- Last housing of a robot arm, between the bending wrist joint and the turning tool flange.
- Datum: where the two axes meet; x right along the bend axis, y forward along the tool's axis.
- Bend reducer, on the right: output face at x = 55, hub 50 mm, eight M4 screws on 40 mm, driven from inside. A 14 mm cable sleeve enters on the axis. The still case begins at x = 59.
- Tool drive: loaded from the front. An 80 mm motor plate seats at y = 84 with twelve M3 on 72 mm. The motor is 40 mm square and reaches back to y = −28. A nose ring closes the front at y = 127.
- Tool cables need a few spare M4 threads near the front.
- An 88 mm cover shuts the left side. It seats at x = −42, with four M3 on 66 mm.
- Folded back, the housing passes the forearm at x = 69.
- Load: 49 N m about each axis, 92 N m at peak, from a tool that vibrates.
- Outdoors, red. 20 a year.

Everything along the tool's axis goes in from the front, and everything for the bend joint is screwed from inside. That settles the shape: a hollow block with a round boss on its right and an opening on its left.

It is sand-cast in A356-T6 with one core. The block's walls are about 5 mm round the motor, and the hollows run into each other in smooth steps, which also suits a part that is shaken. Away from the boss it reaches at most x = 43.5, well clear of the forearm.

An 80.1 mm bore runs from the front face to y = 84, so motor plate, reducer and nose share one centre. It leaves only 3 mm of wall at the left and right, where the block's sides are 43 mm from the axis. Taken as a round ring of 3 mm all about, that wall sees 92,000 / (2 × 5,400 × 3) = 2.8 MPa of shear at 92 N m, which is little for this alloy. Behind it a 61 mm opening passes the 40 mm motor, whose diagonal is under 57 mm.

The left opening is 56 mm. The M4 heads span 40 + 7 = 47 mm, so a key reaches them all before the motor goes in, and the motor can be plugged in there too. The boss, 82 mm across, ends at x = 58, 1 mm short of the reducer's case.

Four spare M4 threads sit in the front face and one on top.

CAD program (build123d, mm):

```python
"""End housing."""

import math
from collections import namedtuple
from functools import cache
from build123d import *

HEAD_ASIDE = 116
PITCH = {3: 0.5, 4: 0.7, 5: 0.8, 6: 1, 8: 1.25, 10: 1.5, 16: 2, 20: 1.5, 32: 1.5}     # M20 and M32: cable glands
CLEAR = {3: 3.4, 4: 4.5, 5: 5.5, 6: 6.6, 8: 9, 10: 11, 16: 17.5}
CAP_HEAD = {3: 5.5, 4: 7, 5: 8.5, 6: 10, 8: 13, 10: 16}       # ISO 4762
SUNK_HEAD = 2.24                         # ISO 10642, times the diameter
LEAD_IN = 0.5                            # chamfer of a seat
EDGE_BREAK = 0.5
Reducer = namedtuple("Reducer", "d flange barrel out hub pilot pilot_len case_pcd case_n case_m hub_pcd hub_n hub_m wave")
WAVE_20 = Reducer(80, 8, 64, 27, 50, 56, 8, 72, 12, 3, 27, 6, 5, 44)
HOLLOW_20 = WAVE_20._replace(hub_pcd=40, hub_n=8, hub_m=4)
HUB_SEAT = 3
ADD, CUT = Mode.ADD, Mode.SUBTRACT
FLAT, ALONG_X, ALONG_Y = Plane.XY, Plane.YZ, Plane.ZX
X = Vector(1, 0, 0)
Y = Vector(0, 1, 0)


def outline(points, on=FLAT):
    """A sketch through corners (x, y); a third number rounds that corner, or chamfers it if negative."""
    points, corners = list(points), []
    for before, here, after in zip(points[-1:] + points[:-1], points, points[1:] + points[:1]):
        p, r = Vector(*here[:2]), here[2] if len(here) > 2 else 0
        u, v = ((Vector(*q[:2]) - p).normalized() for q in (before, after))
        half = math.radians(u.get_angle(v)) / 2
        if r > 0:
            corners.append([p + u * (r / math.tan(half)), p + (u + v).normalized() * (r / math.sin(half) - r), p + v * (r / math.tan(half))])
        else:
            corners.append([p - u * r, p - v * r] if r else [p])
    edges = []
    for corner, following in zip(corners, corners[1:] + corners[:1]):
        if len(corner) > 1:
            edges.append(Edge.make_three_point_arc(*corner) if len(corner) == 3 else Edge.make_line(*corner))
        if (corner[-1] - following[0]).length > 1e-6:
            edges.append(Edge.make_line(corner[-1], following[0]))
    return on * Face(Wire(edges))


def turned(points, angle):
    c, s = math.cos(math.radians(angle)), math.sin(math.radians(angle))
    return [(p[0] * c - p[1] * s, p[0] * s + p[1] * c, *p[2:]) for p in points]


def circle_of(pcd, count, start=0):
    return [turned([(pcd / 2, 0)], start + k * 360 / count)[0] for k in range(count)]


def grid(xs, ys):
    return [(x, y) for x in xs for y in ys]


def spin(profile, on=FLAT, mode=ADD):
    """Revolves a profile of (r, z) about the plane's normal."""
    revolve(outline(profile, Plane(on.origin, on.x_dir, -on.y_dir)), Axis(on.origin, on.z_dir), mode=mode)


def pad(points, z0, z1, on=FLAT, mode=ADD):
    extrude(outline(points, on.offset(z0)), z1 - z0, dir=on.z_dir, mode=mode)


def rods(d, z0, z1, on=FLAT, mode=ADD, at=((0, 0),)):
    discs = [on.offset(z0) * Pos(x, y) * Face(Wire.make_circle(d / 2)) for x, y in at]
    extrude(discs, z1 - z0, dir=on.z_dir, mode=mode)


def bore(d, mouth, floor, on=FLAT):
    """A machined seat with its lead-in."""
    way = math.copysign(LEAD_IN, floor - mouth)
    spin([(0, mouth), (d / 2 + LEAD_IN, mouth), (d / 2, mouth + way), (d / 2, floor), (0, floor)], on, CUT)


def oval(on, x0, x1, half, full):
    """A casting's section: x0 to x1 along the parting, half to each side of it, with draft; full 2 is an ellipse, 5 nearly square."""
    mid, wide, lean, edges = (x0 + x1) / 2, (x1 - x0) / 2, 0.035, []
    for side in (1, -1):
        points = []
        for k in range(17):
            c, s = math.cos(k * math.pi / 16), math.sin(k * math.pi / 16)
            r = (abs(c) ** full + abs(s) ** full) ** (-1 / full)
            points.append(Vector(mid + side * (wide - lean * half * r * s) * r * c, side * half * r * s))
        edges.append(Edge.make_spline(points, [Vector(-side * lean, side), Vector(-side * lean, -side)]))
    return on * Face(Wire(edges))


def flow(rows, on, mode=ADD):
    """Lofts through rows of (station, x0, x1, half, full)."""
    loft([oval(on.offset(row[0]), *row[1:]) for row in rows], mode=mode)


def rim_of(part, on):
    """The outline of the largest flat face that lies in a plane."""
    return max((face for face in part.faces().filter_by(on) if abs(on.to_local_coords(face.center()).Z) < 1e-3), key=lambda face: face.area).outer_wire()


Holes = namedtuple("Holes", "seats kind d depth head", defaults=[None])


def seats(on, z, points, way=1):
    """The mouths of holes at height z of a plane, each looking out of the metal."""
    return [Plane(on.from_local_coords((x, y, z)), on.x_dir, on.z_dir * way) for x, y in points]


def round_about(on, z, r, count, start=0):
    """The mouths of radial holes."""
    return [Plane(on.from_local_coords((x, y, z)), on.z_dir, on.x_dir * x + on.y_dir * y) for x, y in circle_of(2 * r, count, start)]


def clearance(mouths, m, depth, head=None):
    """Holes for M-size screws; head: the depth of a counterbore, or "sunk"."""
    return Holes(mouths, "drill", CLEAR[m], depth, head and ((SUNK_HEAD * m + 0.4, "sunk") if head == "sunk" else (CAP_HEAD[m] + 1, head)))


def zero_mark(on, z, r, angle):
    """A drilled dot. Those of two links meet with the upper arm upright and the forearm level, and tell the motor's turn when the encoders are set"""
    return Holes(round_about(on, z, r + 0.5, 1, angle), "drill", 3, 1.5)


def drill_depth(holes):
    """How deep the drill's full diameter goes."""
    return holes.depth + (3 * PITCH[holes.d] if holes.kind == "tap" else 1 if holes.kind == "pin" else 0)


def drill(*sets):
    for holes in sets:
        r, deep = holes.d / 2, drill_depth(holes)
        side = [(r, 0), (r, -holes.depth)]
        if holes.kind in ("tap", "pin"):
            core = r - (PITCH[holes.d] / 2 if holes.kind == "tap" else 0.1)
            side += [(core, -holes.depth), (core, -deep)]
            deep += core * math.tan(math.radians(20))
        if holes.head:
            rim, sink = holes.head[0] / 2, holes.head[1]
            side[:1] = [(rim, 0), (r, r - rim)] if sink == "sunk" else [(rim, 0), (rim, -sink), (r, -sink)]
        tool = Solid.revolve(outline([(0, 0), *side, (0, -deep)], Plane.XZ), 360, Axis.Z)
        add([tool.moved(seat.location) for seat in holes.seats], mode=CUT)


def case_ring(gear):
    return circle_of(gear.case_pcd, gear.case_n, 180 / gear.case_n)


def hub_ring(gear):
    return circle_of(gear.hub_pcd, gear.hub_n, 180 / gear.hub_n)


J5_GEAR = Plane((-34, 0, 0), Y, -X)
SLEEVE_D = 14
HEAD_FRONT, HEAD_LEFT, HEAD_FLOOR, HEAD_BOSS_D, J6_PLATE = 127, -42, 9, 82, 20
HEAD_GEAR = Plane((J5_GEAR.origin.X + HEAD_ASIDE, 0, 0), Y, -X)
HEAD_SEAT = HEAD_GEAR.origin.X - HOLLOW_20.out
HEAD_RIGHT = HEAD_SEAT + HUB_SEAT
NOSE_SPIGOT = 15                         # the reducer is wider than the nose, and lies so far behind the front face
J6_GEAR = ALONG_Y.offset(HEAD_FRONT - NOSE_SPIGOT - WAVE_20.flange)
J6_MOTOR = J6_GEAR.offset(-J6_PLATE)
HEAD_OPENING = 56
HEAD_COVER_D = 88
HEAD_COVER_RING = circle_of(66, 4, 45)
HEAD_LID, HEAD_BOSS, HEAD_FACE = Plane((HEAD_LEFT, 0, 0), Y, -X), ALONG_X.offset(HEAD_RIGHT), ALONG_Y.offset(HEAD_FRONT)
HEAD_ROWS = [(-58, 28, 26, 36, 10), (-54, 34, 32, 44, 11), (-44, 38, 36, 49, 11), (30, 40.5, 37, 50, 11), (80, 44.5, 37, 48, 10), (112, 44.5, 37, 48, 9), (116, 44.5, 38, 51, 8), (HEAD_FRONT, 44.5, 38, 51, 8)]
HEAD_ROOM_ROWS = [(-52, 27, 25, 36, 7), (-42, 33, 31, 44, 7), (30, 35.5, 32, 45, 7), (64, 38, 32, 43, 6), (70, 33, 28, 37, 6)]
HEAD_BLEND = [(33, -45, 92, 45, 2.2), (41, -43, 66, 43, 2.1), (48, -40.5, 47, 40.5, 2), (55, -39, 39, 39, 2)]     # from the block's side into the boss
HEAD_HOLES = (
    clearance(seats(HEAD_GEAR, HOLLOW_20.out, hub_ring(HOLLOW_20), -1), 4, HEAD_FLOOR + 3),
    Holes(seats(HEAD_GEAR, HOLLOW_20.out, [(0, 0)], -1), "ream", SLEEVE_D + 0.1, HEAD_FLOOR + 3),
    Holes(seats(HEAD_GEAR, HOLLOW_20.out + HEAD_FLOOR + 3, hub_ring(HOLLOW_20)), "spot", 8, 3),
    Holes(seats(HEAD_LID, 0, HEAD_COVER_RING), "nut", 3, 11),
    Holes(seats(J6_MOTOR, 0, case_ring(WAVE_20)), "tap", 3, 9),
    Holes(seats(FLAT, 48.5, [(-10, 85)]), "tap", 4, 5),
    zero_mark(ALONG_X, HEAD_RIGHT - 5, HEAD_BOSS_D / 2, 90),
    Holes(seats(ALONG_Y, HEAD_FRONT, grid((-43, 43), (-32, 32))), "tap", 4, 6))     # spare threads, for a tool's cable


def block(rows):
    loft([outline([(mid, 0, 120), (edge, high, r), (-edge, high, r), (-mid, 0, 120), (-edge, -high, r), (edge, -high, r)], Plane.XZ.offset(-y)) for y, mid, edge, high, r in rows], ruled=True)


@cache
def head_skin():
    with BuildPart() as p:
        block(HEAD_ROWS)
        pad([(-60, -60), (-56, -60), (-57.8, 0), (-56, 60), (-60, 60)], -50, 50, ALONG_X, CUT)
        spin([(0, 30), (47, 30), (47, 37), (HEAD_BOSS_D / 2, 43, 6), (HEAD_BOSS_D / 2, HEAD_RIGHT), (0, HEAD_RIGHT)], ALONG_X)
        flow(HEAD_BLEND, ALONG_X)
        spin([(0, -12), (HEAD_COVER_D / 2 + 3, -12), (HEAD_COVER_D / 2 + 0.5, 0), (0, 0)], HEAD_LID)
    return p.part


@cache
def head_rooms():
    floor = HEAD_SEAT - HEAD_FLOOR - 2.2
    with BuildPart() as p:
        block(HEAD_ROOM_ROWS)
        spin([(0, 63), (30.5, 63), (30.5, HEAD_FRONT), (0, HEAD_FRONT)], ALONG_Y)
        spin([(0, 25), (36, 25), (34, floor, 4), (0, floor + 0.6)], ALONG_X)
        rods(HEAD_OPENING - 5, -20, 0, HEAD_LID)
    return p.part


@cache
def make_end_housing():
    with BuildPart() as p:
        add(head_skin())
        add(head_rooms(), mode=CUT)
        chamfer([edge for face in (HEAD_BOSS, HEAD_LID, HEAD_FACE) for edge in rim_of(p.part, face).edges()], EDGE_BREAK)
        bore(HOLLOW_20.hub, HEAD_RIGHT, HEAD_SEAT, ALONG_X)
        bore(HEAD_OPENING, 0, -13, HEAD_LID)
        bore(WAVE_20.d + 0.1, HEAD_FRONT, J6_MOTOR.origin.Y, ALONG_Y)
        drill(*HEAD_HOLES)
    return p.part


result = make_end_housing()
```
